- Job: spreads the load of one leg of a robot's stand onto a concrete floor and anchors it there.
- Datum: the leg's axis. The leg is a 120 mm square steel tube with 5 mm wall, welded upright on the foot and closed at its top by another weld.
- Two stiffening ribs, 8 mm thick, stand on the foot against two adjacent faces of the leg. They are centred on those faces and run 80 mm outward.
- The floor takes M16 anchors, set from above with a spanner.
- Worst load: 10 kN down, 6 kN up, and 8 kN sideways with 1.3 kN·m of tilt when the robot hits its end stop.
- Dry hall.
- 1,200 a year.

The foot must hold a lifting leg down and leave room to tighten anchors round it. It is a flat plate of S235, which welds to the leg without preheating. Laser cutting gives outline and holes in one pass.

The ribs end 60 + 80 = 140 mm from the axis, so a 290 mm square leaves 5 mm beyond them for the weld. Four 18 mm holes for M16 stand in the corners, 110 mm from both centre lines, clear of leg and ribs.

With lift and tilt together, two anchors pull 3 + 1.3/0.22 = 8.9 kN at 50 mm from the leg's face. That is 445 N·m on a section of 290 × 15²/6 = 10,900 mm³, or 41 MPa, so 15 mm is stiff rather than merely strong.

A fifth 18 mm hole lies under the tube. The leg is closed at its top, so this hole lets hot air out while the last seam is welded. The corners are rounded to 15 mm.

CAD program (CadQuery, mm):

```python
"""Foot."""

import cadquery as cq


def corners(u, v):
    return [(u, v), (-u, v), (-u, -v), (u, -v)]


FOOT, FOOT_T, ANCHOR_D, ANCHOR_AT = 290, 15, 18, 110

result = (
    cq.Workplane("XY")
    .box(FOOT, FOOT, FOOT_T, centered=(True, True, False))
    .edges("|Z")
    .fillet(15)
    .faces(">Z")
    .workplane(origin=(0, 0, FOOT_T))
    .pushPoints(corners(ANCHOR_AT, ANCHOR_AT) + [(0, 0)])
    .hole(ANCHOR_D)
)
```
